One gearbox in the middle of a vehicle must drive two chains in step, one on each side. This shaft joins them.

Positions are from its middle, the same on both sides:
- Gearbox: hollow output, bore 20 mm with a 6 mm keyway, from -35 to 35.
- Chain sprockets: bore 20 with a 6 mm keyway, from 314 to 337. Pitch radius 28.9, chain at 334.
- Ball bearing inserts: bore 20, from 362 to 384, held by set screws.
- The assembled shaft is lowered through wall slots 24 wide.

Each chain pulls up to 2 kN, so the gearbox delivers up to 116 N m. Both sides must turn alike under load. Indoors, dusty. 200 a year.

Everything on the shaft has a 20 mm bore, so it can stay one diameter from end to end. Bright C45 bar has the size and finish for that. It is only faced to 772 mm, chamfered by 1 mm and given keyways, then blackened.

Each half carries 58 N m, which gives 16 x 58 000 / (π x 20³) = 37 MPa in torsion. The chain pulls 39 mm from the bearing's middle, which adds at most 2000 x 39 / 785 mm³ = 99 MPa in bending. With the gearbox in the middle both halves are equally long and twist equally, so the chains stay in step.

There are four keyways, 6 wide, 20 long and 3.5 deep: one under each sprocket at 324, and two under the gearbox at 14 either side of the middle. The gearbox passes twice a sprocket's torque, so two keys there give every key the same 5.8 kN. All four lie in one line and are milled in one clamping.

CAD program (CadQuery, mm):

```python
"""Cross shaft."""

import cadquery as cq

SIDES = {1: "right", -1: "left"}
SHAFT_D = 20
SHAFT_HALF = 386
KEY = (6, 6, 20)
KEY_X = (14, 324)


shaft = (
    cq.Workplane("YZ", origin=(-SHAFT_HALF, 0, 0))
    .circle(SHAFT_D / 2)
    .extrude(2 * SHAFT_HALF)
    .edges("%CIRCLE")
    .chamfer(1)
)

keyways = (
    cq.Workplane("XY", origin=(0, 0, SHAFT_D / 2))
    .pushPoints([(s * x, 0) for s in SIDES for x in KEY_X])
    .slot2D(KEY[2], KEY[0])
    .extrude(-3.5)
)

result = shaft.cut(keyways)
```
